In this servo's gear train one compound gear has to run directly above the motor's pinion, on a fixed 0.8 mm hardened pin. Datum: the pin's axis at the underside of the gear's rim, z up; mm.

It rests on a boss 1.8 across with its top at z 0.9. Round the boss is a fixed dome, 5.4 across at z 0 and up to z 0.5, set 0.2 off the axis. A cover boss at z 4.75 ends the gear's room.

- Driver: 11 teeth, module 0.25, 20°, shift +0.1, tips 3.33 across, centres 6.4, clear from z −0.25 to 1.75. Reduction 41 : 11.
- Driven: 34 teeth, module 0.3, no shift, tips 10.74 across, centres 6.4, z 1.75 to 4.45. Reduction 34 : 8.

It carries 0.033 N·m at stall and runs at 940 rpm, greased and reversing. We need 200,000 a year.

The dome takes up the space where a wheel's hub would normally be, so this gear is a cup. Its underside is stepped: 0.7 mm deep out to 3.2 mm radius to clear the dome, and 0.9 mm deep at the centre, where it stands on the boss. The rim hangs down round the dome, so the two share height. An outer step 0.35 mm deep takes the gate.

The wheel has 41 teeth on a 1.5 mm face and the pinion has 8. The pinion is the loaded end: 0.033 N·m / (1.2 × cos 20°) mm is nearly 30 N before losses. That calls for PA6-GF30, moulded in wire-eroded inserts. The pinion's profile is shifted by +0.35 to thicken its roots.

With a 0.83 mm bore, 0.54 mm of wall remains under the pinion's teeth. The overall height of 4.6 mm leaves 0.15 mm of end float.

CAD program (CadQuery, mm):

```python
"""Second gear."""

from math import acos, cos, pi, radians, sin, tan
import cadquery as cq

LEAD_IN = 0.15  # at the mouths of small holes


class Stage:
    def __init__(self, module, pinion, wheel, centres, shifts, addenda, backlash):
        self.module, self.pinion, self.wheel, self.centres = module, pinion, wheel, centres
        self.shifts, self.addenda, self.backlash = shifts, addenda, backlash


STAGES = [
    Stage(0.25, 11, 41, 6.4, (0.1, -0.48), (1.05, 0.7), 0.05),
    Stage(0.3, 8, 34, 6.4, (0.35, 0.0), (0.95, 0.9), 0.03),
]
PRESSURE_ANGLE, TIP_CLEARANCE, ROOT_ROUND = 20, 0.25, 0.45  # clearance and height of the round root in modules
HOOD_SEAT = 20.75
SECOND_PIN_D = 0.8
RUNNING_PLAY = 0.03
END_FLOAT, WHEEL_GAP, GATE_RECESS = 0.15, 0.25, 0.35  # a gate's stub stays inside its recess
SECOND_FACE = 1.5
THIRD_FACE = 2.7
SECOND_Z = 19.85
THIRD_Z = SECOND_Z + SECOND_FACE + WHEEL_GAP
SECOND_TOP = THIRD_Z + THIRD_FACE + END_FLOAT
SECOND_CUP = [(4.1, GATE_RECESS), (3.2, 0.7), (1.15, HOOD_SEAT - SECOND_Z)]  # its rim hangs down round the hood


def polar(radius, angle):
    return radius * cos(angle), radius * sin(angle)


def tip_radius(mesh, member):
    return mesh.module * ((mesh.pinion, mesh.wheel)[member] / 2 + mesh.shifts[member] + mesh.addenda[member])


def tooth_plan(mesh, member, z):
    """Involute teeth with round roots, of the pinion (0) or the wheel (1); one points along +x."""
    module, teeth, shift = mesh.module, (mesh.pinion, mesh.wheel)[member], mesh.shifts[member]
    pitch_r, alpha, step = module * teeth / 2, radians(PRESSURE_ANGLE), 2 * pi / teeth
    base_r, tip_r = pitch_r * cos(alpha), tip_radius(mesh, member)
    root_r = mesh.centres - tip_radius(mesh, 1 - member) - TIP_CLEARANCE * module
    foot_r = root_r + ROOT_ROUND * module  # inside the base circle, so the flanks end in radial lines
    thickness = module * (pi / 2 + 2 * shift * tan(alpha)) - mesh.backlash / 2

    def half(r):
        roll = acos(min(base_r / r, 1))
        return thickness / (2 * pitch_r) + tan(alpha) - alpha - tan(roll) + roll

    radii = [base_r + (tip_r - base_r) * (k / 4) ** 1.5 for k in range(5)]
    plan = cq.Workplane("XY", origin=(0, 0, z)).moveTo(*polar(foot_r, -half(foot_r)))
    for tooth in range(teeth):
        middle = tooth * step
        rising = [polar(r, middle - half(r)) for r in radii]
        falling = [polar(r, middle + half(r)) for r in reversed(radii)]
        plan = (
            plan.lineTo(*rising[0])
            .spline(rising[1:], includeCurrent=True)
            .lineTo(*falling[0])
            .spline(falling[1:], includeCurrent=True)
            .lineTo(*polar(foot_r, middle + half(foot_r)))
            .threePointArc(polar(root_r, middle + step / 2), polar(foot_r, middle + step - half(foot_r)))
        )
    return plan.close()


def bore_and_cup(height, bore, cup):
    """The stepped cup in the underside and the bore above it, as one turned solid."""
    bore_r, foot = bore / 2, cup[-1][1]
    lean = tan(radians(5))
    points, floor = [(0, 0)], 0
    for radius, depth in cup:
        points += [(radius - floor * lean, floor), (radius - depth * lean, depth)]
        floor = depth
    points += [(bore_r + LEAD_IN, foot), (bore_r, foot + LEAD_IN), (bore_r, height), (0, height)]
    return cq.Workplane("XZ").polyline(points).close().revolve(360, (0, 0), (0, 1))


def make_second_gear():
    """The wheel of one stage under the pinion of the next, running free on a pin. It stands on the floor of its cup."""
    height = SECOND_TOP - SECOND_Z
    wheel = tooth_plan(STAGES[0], 1, 0).extrude(SECOND_FACE)
    pinion = tooth_plan(STAGES[1], 0, SECOND_FACE).extrude(height - SECOND_FACE)
    return wheel.union(pinion).cut(bore_and_cup(height, SECOND_PIN_D + RUNNING_PLAY, SECOND_CUP))


result = make_second_gear()
```
